Splashes must not reach the wires where they leave the top of a motor. Please design the seal between the motor and the hood above it. Datum: the middle of the motor's rear top edge, measuring forward and sideways.

The motor's flat top is 34 mm wide, and its rear cap is 12 mm long. The wires come up through an opening 9 mm wide, from 1.5 to 6.5 mm forward. The hood's lower wall lies 0.7 mm above the motor, reaches 13 mm forward, and has a notch for the wires, 11 mm wide and 7 mm deep from the rear. The wall's rear lower edge, which leads as the hood slides on, has a 0.5 mm chamfer. Along the rear edge a foam gasket already seals from 11.5 mm sideways outward; between, the edge lies open to the controller's sealed room.

The hood slides on from the front, along the motor, and may come off for service. 5 to 40 °C, mild cleaner, IP54. 300 a year.

Only three sides of the opening need a seal, since its rear leads into the room that the gasket seals. So the strip is a U, 33 × 11.5 mm, open toward that room, and its legs butt against the gasket. Its notch is 11 × 7 mm, the same as the hood's, so no foam hangs over the wires. That leaves 4.5 mm of foam in front of them and 11 mm on either side. At 33 mm it stays on the motor's flat top.

Closed-cell EPDM foam keeps water out and stands the cleaner. At 1 mm thick it is squeezed by 30% in the 0.7 mm gap, and a hood can still slide over it.

It is laser-cut from self-adhesive sheet, so it stays on the motor as the hood moves, and 300 a year need no cutting die.

The part in CadQuery (millimetres):

```python
"""Seam strip."""

import cadquery as cq

STRIP_L, STRIP_W, STRIP_T, NOTCH_W, NOTCH_DEPTH = 33, 11.5, 1, 11, 7  # the strip and the hood's lower wall are notched for the motor's leads


# It lies on the motor's rear cap, round the leads, and butts against the gasket.
strip = (
    cq.Workplane("XY")
    .moveTo(0, NOTCH_DEPTH)
    .lineTo(NOTCH_W / 2, NOTCH_DEPTH)
    .lineTo(NOTCH_W / 2, 0)
    .lineTo(STRIP_L / 2, 0)
    .lineTo(STRIP_L / 2, STRIP_W)
    .lineTo(0, STRIP_W)
    .mirrorY()
    .extrude(STRIP_T)
    .clean()
)

result = strip
```
